A survey computer gives off 25 W inside a sealed bottle under water. It sits on a metal shelf, and we need a heat path from each long edge of the shelf to the bottle's wall.

Datum is the bottle's axis. The bore is 90 mm. The shelf's upper face lies 12.5 mm below the axis and reaches 40 mm to each side. It is 4 mm thick, with three M4 clearance holes at 36 mm pitch, 35 mm from the middle; M4 × 10 screws come up from below. The computer takes up 25 mm to each side of the middle. Along the bottle, 108 mm is free, centred within 4 mm of the middle hole.

Between your part and the wall goes a 2 mm silicone pad of 3 W/m K, which works squeezed to 1.5 mm. It sticks to your part and has a slip film toward the wall. The shelf slides in lengthwise with everything on it. Twenty pieces a year.

Each piece has 12.5 W to pass, and the pad is the poorest conductor on the way, so area counts. A bar 100 mm long and 25 mm high gives 2,500 mm². Through 1.5 mm of pad that costs 12.5 × 0.0015 / (3 × 0.0025) = 2.5 K.

The outer face is crowned to a 43.5 mm radius, 1.5 mm inside the bore. The pad is then squeezed evenly by a quarter; against a flat face it would touch only along the edges.

The inner face stands 29 mm from the middle, 4 mm clear of the computer. The bar's height puts its middle level with the bottle's axis, so the pad presses straight outward.

6061-T6 conducts well and saws easily from flat bar. A ball mill cuts the crown. Three M4 threads, 8 mm deep, take the 6 mm of screw that passes the shelf. It stays bare, since the bottle is dry.

The part in FreeCAD (millimetres):

```python
"""Bottle shoe.

The origin lies on the bottle's axis, midway along the bar; z runs along the bottle, x outward and y down to the shelf.
"""

import math

import FreeCAD as App
import Part
from FreeCAD import Vector

SHOE_HEIGHT = 25
PAD_GAP = 1.5
BOTTLE_BORE = 90
SHELF_Z = (40, 250)
THREAD = 4
PITCH = 0.7
TAP_DRILL = 3.3


def tapped(at, way, depth):
    """A tapped hole, with the drill's pilot ahead of the tap."""
    pilot = depth + 3 * PITCH
    thread = Part.makeCylinder(THREAD / 2, depth + 0.5, at - way * 0.5, way)
    drill = Part.makeCylinder(TAP_DRILL / 2, pilot, at, way)
    return thread.fuse(drill)


def shoe_side(bore, x, screw_x, span, screw_zs):
    """A bar along the edge of a tray, crowned to a tube's bore; it is drawn from the tube's axis, about the middle of its length.

    x is its inner face, and span runs along the tube.
    """
    crown = bore / 2 - PAD_GAP
    length = span[1] - span[0]
    y = SHOE_HEIGHT / 2
    z = -length / 2
    edge_x = math.sqrt(crown**2 - y**2)

    arc = Part.Arc(Vector(edge_x, -y, z), Vector(crown, 0, z), Vector(edge_x, y, z)).toShape()
    sides = Part.makePolygon([
        Vector(edge_x, y, z),
        Vector(x, y, z),
        Vector(x, -y, z),
        Vector(edge_x, -y, z),
    ])
    profile = Part.Face(Part.Wire([arc] + sides.Edges))
    strip = profile.extrude(Vector(0, 0, length))

    holes = [tapped(Vector(screw_x, y, screw_z), Vector(0, -1, 0), 8) for screw_z in screw_zs]
    return strip.cut(holes)


# two of them pass the computer's 25 W through their pads to the bottle's wall, at a rise of 10 K from computer to wall, 2.5 K of it in the pads
result = shoe_side(BOTTLE_BORE, 29, 35, (150, SHELF_Z[1]), (-36, 0, 36))
Part.show(result)
```
